A robot's head turns on a short column between two actuators, and 400 columns are needed a year. Below is the yaw actuator's output flange, 24 mm across with a 7 mm bore; it has six M3 threads on a 17 mm circle, at 30° and every 60° from there, and its face is the datum. Exactly 69 mm above it lies the underside of the head's mount, which is held by four M3 screws that come down from above on a 50 mm circle, at 72°, 100°, 260° and 288°. The head weighs about 1.4 kg, and the actuators can put 18 N m on the column. It stands in view, and students look at it closely.

The two joints differ in size: a 17 mm bolt circle at the foot and a 50 mm one at the top. A turned tube with two flanges joins them in one piece, cut from 6061 bar; the flanges are 62 mm across.

The foot has a 5 mm floor with six M3 holes and a 9 mm hole in the middle. The 33 mm bore above it is open to the top, so the screws and their driver go in before the mount closes it. The top flange is 9 mm thick and tapped through for the mount's four screws.

The tube between is 40 mm outside with a 3.5 mm wall. Three rows of eight upright slots, 4 × 11 mm, take out about 9 g. Even through a row of slots, 18 N m gives only 18,000 × 20 / 48,700 = 7 MPa. The lower flange is 12 mm high and has eight shallow slots round its rim.

CAD program (build123d, mm):

```python
"""Neck column. The yaw actuator's output face, the datum, lies at z = 51."""

import math
from build123d import *

NECK_YAW_UP = 51
CLEAR = {2.5: 2.9, 3: 3.4, 4: 4.5, 5: 5.5, 6: 6.6}  # ISO 273 medium
COUNTERBORE = {2.5: 5.2, 3: 6.5, 4: 7.8, 5: 10.5, 6: 11}
MOUNT_ANGLES = OUTPUT_ANGLES = (30, 90, 150, 210, 270, 330)
SERVO_HALF = 28
SERVO_BORE = 7
SERVO_OUTPUT = 17
NECK_FLANGE_D = 62
NECK_COLUMN_D = 40
NECK_COLUMN_H = 69
NECK_TOP_PCD = 50
COLUMN_VENTS = (21, 36, 51)
COLUMN_VENT = (4, 11)
FLANGE_SLOT = (8, 9, 3, 3)  # round the column's lower flange: height, long, wide, deep
DOWN = (Align.CENTER, Align.CENTER, Align.MAX)
ADD = Mode.ADD
CUT = Mode.SUBTRACT
HERE = Location()
OVER = Rot(180, 0, 0)


def polar(radius, angle):
    return radius * math.cos(math.radians(angle)), radius * math.sin(math.radians(angle))


def circle_of(pcd, angles, z=0, at=HERE, flip=False):
    """Frames on a bolt circle; flip turns their z over."""
    return [at * Pos(*polar(pcd / 2, a), z) * (OVER if flip else HERE) for a in angles]


def round_about(d, angles, z=0, at=HERE):
    """Frames on the rim of a cylinder, looking outward."""
    return [at * Rot(0, 0, a) * Pos(d / 2, 0, z) * Rot(0, 90, 0) for a in angles]


def lifted(spots, by):
    return [spot * Pos(0, 0, by) for spot in spots]


def outline(points):
    """A face through points (u, v) or (u, v, corner radius)."""
    with BuildSketch() as sketch:
        Polygon(*[p[:2] for p in points], align=None)
        for u, v, radius in (p for p in points if len(p) > 2 and p[2]):
            fillet(sketch.vertices().sort_by_distance((u, v, 0))[0], radius)
    return sketch.sketch.face()


def turned(profile, at=HERE, mode=ADD):
    """Revolves a half section of points (diameter, z) about the frame's z."""
    revolve(at * (Plane.XZ * outline([(p[0] / 2, *p[1:]) for p in profile])), Axis(at), mode=mode)


def posts(spots, d, depth, mode=ADD):
    """Cylinders from each frame down its z."""
    with Locations(*spots):
        Cylinder(d / 2, depth, align=DOWN, mode=mode)


def drill(spots, d, depth):
    posts(spots, d, depth, CUT)


def pass_screws(spots, size, grip, sunk=0):
    """Clearance holes under screw heads that lie at the frames, counterbored if sunk."""
    drill(lifted(spots, 0.01), CLEAR[size], grip + 0.02)
    if sunk:
        drill(lifted(spots, sunk), COUNTERBORE[size], sunk)


def flange_screws(at, grip):
    """Six screws in a wrist or neck actuator's output flange, and two in its rear flange."""
    return circle_of(SERVO_OUTPUT, OUTPUT_ANGLES, SERVO_HALF + grip, at), circle_of(SERVO_OUTPUT, (90, 270), SERVO_HALF + grip, at * OVER)


NECK_YAW = Pos(0, 0, NECK_YAW_UP - SERVO_HALF)
NECK_TOP = NECK_YAW_UP + NECK_COLUMN_H
NECK_TOP_SPOTS = circle_of(NECK_TOP_PCD, (72, 100, 260, 288), NECK_TOP + 7)
COLUMN_VENT_ANGLES = range(0, 360, 45)

low, top = NECK_YAW_UP, NECK_TOP
with BuildPart() as column:
    turned([(SERVO_BORE + 2, low), (NECK_FLANGE_D - 2, low), (NECK_FLANGE_D, low + 1), (NECK_FLANGE_D, low + 12), (NECK_COLUMN_D, low + 12), (NECK_COLUMN_D, top - 9), (NECK_FLANGE_D, top - 9),
            (NECK_FLANGE_D, top - 1), (NECK_FLANGE_D - 2, top), (NECK_COLUMN_D - 7, top), (NECK_COLUMN_D - 7, low + 5), (SERVO_BORE + 2, low + 5)])
    pass_screws(flange_screws(NECK_YAW, 5)[0], 3, 5)
    drill(lifted(NECK_TOP_SPOTS, -7), 3, 9)
    for z in COLUMN_VENTS:
        with BuildSketch(*map(Plane, round_about(NECK_COLUMN_D, COLUMN_VENT_ANGLES, low + z))):
            SlotOverall(*COLUMN_VENT[::-1])
        extrude(amount=-4.5, mode=CUT)
    with BuildSketch(*map(Plane, round_about(NECK_FLANGE_D, COLUMN_VENT_ANGLES, low + FLANGE_SLOT[0]))):
        SlotOverall(*FLANGE_SLOT[1:3], rotation=90)
    extrude(amount=-FLANGE_SLOT[3], mode=CUT)

result = column.part
```
